- Job: pass the torque of a plastic switch handle to its steel shaft, up to 46 Nm either way.
- Shaft: a 12 mm square with its two upper corners, those away from the locking bolt, cut off 3 mm along each side, so that the handle fits one way only. The part rests on the shaft's shoulder.
- Handle: a round hub, 42 mm wide inside. Six plastic dogs stand in it, 6 mm long and 4.5 wide with corners rounded to 0.5 mm, centred 21 mm from the axis. They are at 0° and 30° either side of it, on both the left and the right, with the handle's arms upright.
- Height: 5.3 mm from the shoulder to the hub's ribs.
- Straight below the axis, at 18 mm, an 8 mm locking bolt slides through. Its return spring, 10.5 mm outside, stands on the part. The hub is open towards the arm there.
- The handle is worked by hand, indoors, for decades. 2,000 a year.

Nylon dogs and a small steel square need something hard between them. A 5 mm disc of C45 fills the height available.

At the dogs the torque acts about 19 mm from the axis: 46 000 / 19.4 / 6 = 395 N on each, if all six share it. The disc overlaps a dog by 2.7 mm, but the dog's rounded corners and the disc's own curve leave 2.05 mm of flat flank to bear. Spread over that and the disc's thickness, this is about 39 MPa on the plastic. The disc is 41.4 mm in diameter, to drop into the hub, and its six notches have 0.4 mm of play.

The square hole is 12.1 mm with the same two corners filled, so it keys the handle. The laser cuts a round pilot and a broach finishes the flats, because they take the whole torque over only 5 mm.

Below the axis a round lobe of 7 mm radius carries an 8.4 mm hole for the bolt and gives its spring a full seat.

The model, in build123d:

```python
"""Hub plate. It takes the torque from the handle's dogs to the shaft; the handle also has a looser square socket, which only steadies the handle on the shaft."""

from build123d import *

GAP, PLAY = 0.3, 0.4  # clearance between faces, and in holes and guides
LINK_T = 5
RUN = 0.1
HANDLE_SQUARE = 12
LOCK_R = 18
LOCK_D = 8
HUB_D = 49
HANDLE_WALL = 3.5
DOG_R, DOG_L, DOG_W, DOG_ANGLE = HUB_D / 2 - HANDLE_WALL, 6, 4.5, 30
CUT = Mode.SUBTRACT


def keyed_square(flats):
    """Its two upper corners are cut off, so that what sits on it goes on one way only."""
    half = [(flats / 2, -flats / 2), (flats / 2, flats / 4), (flats / 4, flats / 2)]
    return [*half, *[(-x, y) for x, y in half[::-1]]]


DOGS = [Rot(0, 0, side + angle) * Pos(DOG_R, 0) for side in (0, 180) for angle in (-DOG_ANGLE, 0, DOG_ANGLE)]

with BuildPart() as plate:
    with BuildSketch():
        Circle(HUB_D / 2 - HANDLE_WALL - GAP)
        with Locations(*DOGS):
            RectangleRounded(DOG_L + PLAY, DOG_W + PLAY, 0.5, mode=CUT)
        Polygon(*keyed_square(HANDLE_SQUARE + RUN), align=None, mode=CUT)
        with Locations((0, -LOCK_R)):
            Circle(HUB_D / 2 - LOCK_R + 0.5)
            Circle((LOCK_D + PLAY) / 2, mode=CUT)
    extrude(amount=LINK_T)

result = plate.part
```
